A car charging inlet has three seats for a lock actuator. Where none is fitted, this plate must keep the seat shut against spray, so we need 60,000 a year.

Measure from the plane of the two screw bosses. They are about 7 mm across and 31 mm apart, and take 2.9 mm tapping screws with heads 5.5 mm wide and 2.4 mm high. Midway, a 19 × 13 mm pad lies 2.67 mm below that plane. A foam seal, 20 × 15 mm and 4 mm thick when free, is bonded under your plate and pressed on the pad. Allow 25 N for its push.

The inlet goes in through a panel notch 41 mm wide, which leaves 7 mm above the bosses, screw heads included.

At 60,000 a year, a flat plate with two holes suits a simple two-plate injection mould. PC-ABS V0 is tough and flame retardant, and the load is small.

The plate is 39 × 15 mm: it covers the whole foam seal, leaves 4 mm from hole centre to end, and passes the 41 mm notch. The holes are 3.3 mm, free for the 2.9 mm screws.

Thickness is 2.5 mm. With 25 N at the middle of a 31 mm span, the stress is 194 N mm / 15.6 mm³ = 12 MPa. The bow is at most 0.33 mm, so the foam is still squeezed by a quarter at its centre. Plate and screw head together stand 4.9 mm high, inside the 7 mm available. The corners are rounded to 5.5 mm, and the upper edge to 0.3 mm.

CAD program (FreeCAD, mm):

```python
"""Blanking plate."""

import FreeCAD as App
import Part
from FreeCAD import Vector
from math import radians, tan

WALL, DRAFT = 2.5, 0.6
MOUNT_PITCH = 31
PLATE_L, PLATE_W, PLATE_CORNER = 39, 15, 5.5
CLEAR_D = 3.3
MOUNT_SCREWS = [(-MOUNT_PITCH / 2, 0), (MOUNT_PITCH / 2, 0)]


def peg(x, y, d, small_z, large_z, draft=DRAFT):
    """A drafted boss or hole at x, y, d across at its small end."""
    length = abs(large_z - small_z)
    return Part.makeCone(d / 2, d / 2 + lean(length, draft), length,
                         Vector(x, y, small_z), Vector(0, 0, large_z - small_z))


def lean(length, draft=DRAFT):
    return length * tan(radians(draft))


def outline(z, inset):
    """The plate's rounded rectangle at height z, drawn in by inset."""
    x, y = PLATE_L / 2 - PLATE_CORNER, PLATE_W / 2 - PLATE_CORNER
    centres = [(x, y), (-x, y), (-x, -y), (x, -y)]
    arcs = [
        Part.makeCircle(PLATE_CORNER - inset, Vector(cx, cy, z), Vector(0, 0, 1),
                        90 * i, 90 * (i + 1))
        for i, (cx, cy) in enumerate(centres)
    ]
    edges = []
    for i, arc in enumerate(arcs):
        edges.append(Part.makeLine(arcs[i - 1].Vertexes[-1].Point, arc.Vertexes[0].Point))
        edges.append(arc)
    return Part.Wire(edges)


plate = Part.makeLoft([outline(0, 0), outline(WALL, lean(WALL))], True, True)
top_edges = [e for e in plate.Edges if e.CenterOfMass.z > WALL - 0.01]
plate = plate.makeFillet(0.3, top_edges)
plate = plate.cut([peg(x, y, CLEAR_D, WALL, 0) for x, y in MOUNT_SCREWS])

result = plate
Part.show(result)
```
